This hollow shaft carries everything that spins in a robot joint, at up to 2,000 rpm, with 4.4 N m from the motor and up to 5.1 N m when the brake slips. Measured from its front end, it takes:
- a pressed wave generator, 24 mm bore, at 0 to 12.5 mm
- 6805 bearings (25 x 37 x 7) at 42.5 and 97 mm
- a bonded motor rotor, 45 mm bore, at 55.5 to 91.5 mm
- a brake stack from 106.5 to 114.7 mm, with 22 mm bores, two washers keyed 20 mm across flats, and a DIN 471 circlip behind it
- an encoder ring, 20 mm bore, at 117.5 to 121.5 mm

A 15 mm cable tube passes through it, with a 21 x 3 mm lip seal in front and a 17 x 8 mm bush behind. Forty are needed a year.

Every seat must run true to the two bearings, so the shaft is one turned piece of 42CrMo4. Diameters step up from both ends to a collar 48 mm across behind the rotor. Rotor, front bearing and wave generator go on from the front; rear bearing, brake and encoder ring go on from the rear.

The bearing seats are 25.01 mm for a light press. Ahead of the front one the shaft is relieved to 24.8 mm, so the bearing moves freely until it reaches its seat. Shoulders of 28 mm stop both bearings.

The 16 mm bore clears the cable tube by 0.5 mm all round and opens to 21 and 17 mm for seal and bush. Two milled flats, 20 mm apart, drive the brake's washers. The circlip groove lies over the bush's seat, where 2 mm of wall remains, and 1.5 mm at the flats. The brake's torque enters ahead of that, on the 16 mm bore, at roughly 5 MPa.

The model, in FreeCAD:

```python
"""Size 32 motor shaft. z runs rearward from the joint's output plane; the shaft's front end is at z = 14."""

import FreeCAD as App
import Part
from FreeCAD import Vector

BEARING_BORE = 25
BEARING_W = 7
SHAFT_BORE, WAVE_SEAT, DISC_SEAT, DISC_FLATS, RING_SEAT = 16, 24, 22, 20, 20
STEADY_D, STEADY_L, INNER_SEAL_D, INNER_SEAL_W = 17, 8, 21, 3  # the bush and the lip seal between motor shaft and cable tube
PRESS, BEARING_FIT, SLIDE = 0.04, 0.01, 0.04  # interference under hubs and bearings (k5); play in turned seats
END_PLATE_T = 8.5
DISC_GAP = 1
DISC_T = 2
WASHER_T = 1.5
SPRING_T = 0.5
SPRING_RISE = 0.2
CLIP_GROOVE, CLIP_GROOVE_W, CLIP_T = 21, 1.3, 1.2  # DIN 471, 22 mm
RING_LIFT = 12
RING_T = 4

# Size 32: the given sizes, and the heights of its stack
hub, spline_w, unit_l = 13, 14, 42
rotor_bore, stack, turns, springs = 45, 36, 5, 6
case_z = hub + unit_l
bearing_z = case_z + 1.5
stator_z = bearing_z + BEARING_W + 1
stack_z = stator_z + turns
plate_z = stack_z + stack + turns + 0.5
rear_z = plate_z + END_PLATE_T
clutch_z = rear_z + DISC_GAP
disc_z = clutch_z + WASHER_T
spring_z = disc_z + DISC_T + WASHER_T
clip_z = spring_z + springs * SPRING_T + SPRING_RISE
track_z = rear_z + RING_LIFT
shaft_end = track_z + RING_T


def outline(points):
    """A closed face of (radius, z) points; a third number in a point chamfers that corner."""
    path = []
    for before, point, after in zip([points[-1], *points], points, [*points[1:], points[0]]):
        here = Vector(0, *point[:2])
        if len(point) > 2:
            path += [here + (Vector(0, *p[:2]) - here).normalize() * point[2] for p in (before, after)]
        else:
            path.append(here)
    return Part.Face(Part.makePolygon(path + [path[0]]))


def turn(points):
    """Revolves a half section (radius, z) about z."""
    return outline(points).revolve(Vector(0, 0, 0), Vector(0, 0, 1), 360)


def ring(bore, outside, z0, z1):
    return turn([(bore / 2, z0), (outside / 2, z0), (outside / 2, z1), (bore / 2, z1)])


def block(x0, x1, y0, y1, z0, z1):
    return Part.makeBox(abs(x1 - x0), abs(y1 - y0), abs(z1 - z0), Vector(min(x0, x1), min(y0, y1), min(z0, z1)))


BOTH = (-1, 1)


def shaft_section():
    """Half section of a motor shaft, with the seat of the inner seal in front and that of the steady bush behind."""
    wave, seat, rotor = (WAVE_SEAT + PRESS) / 2, (BEARING_BORE + BEARING_FIT) / 2, (rotor_bore - SLIDE) / 2
    disc, track, bore = (DISC_SEAT - SLIDE) / 2, (RING_SEAT - SLIDE) / 2, SHAFT_BORE / 2
    front, wave_end, shoulder, end = hub + 1, hub + spline_w - 0.5, bearing_z + BEARING_W, shaft_end
    free, stop = BEARING_BORE / 2 - 0.1, stack_z + stack
    return [
        (bore, front + INNER_SEAL_W), (INNER_SEAL_D / 2, front + INNER_SEAL_W), (INNER_SEAL_D / 2, front, 0.3),
        (wave, front, 0.5), (wave, wave_end), (free, wave_end), (free, bearing_z - 1),
        (seat, bearing_z), (seat, shoulder), (14, shoulder), (14, stack_z), (rotor, stack_z, 0.5),
        (rotor, stop), (rotor + 1.5, stop), (rotor + 1.5, plate_z - 1), (14, plate_z - 1), (14, plate_z),
        (seat, plate_z), (seat, clutch_z, 0.3),
        (disc, clutch_z), (disc, track_z, 0.3), (track, track_z), (track, end, 0.4),
        (STEADY_D / 2, end, 0.3), (STEADY_D / 2, end - STEADY_L), (bore, end - STEADY_L),
    ]


part = turn(shaft_section())
part = part.cut(ring(CLIP_GROOVE, BEARING_BORE, clip_z + CLIP_T - CLIP_GROOVE_W, clip_z + CLIP_T))
for way in BOTH:
    part = part.cut(block(-DISC_SEAT, DISC_SEAT, way * DISC_FLATS / 2, way * DISC_SEAT, clutch_z, shaft_end))

result = part.removeSplitter()
Part.show(result)
```
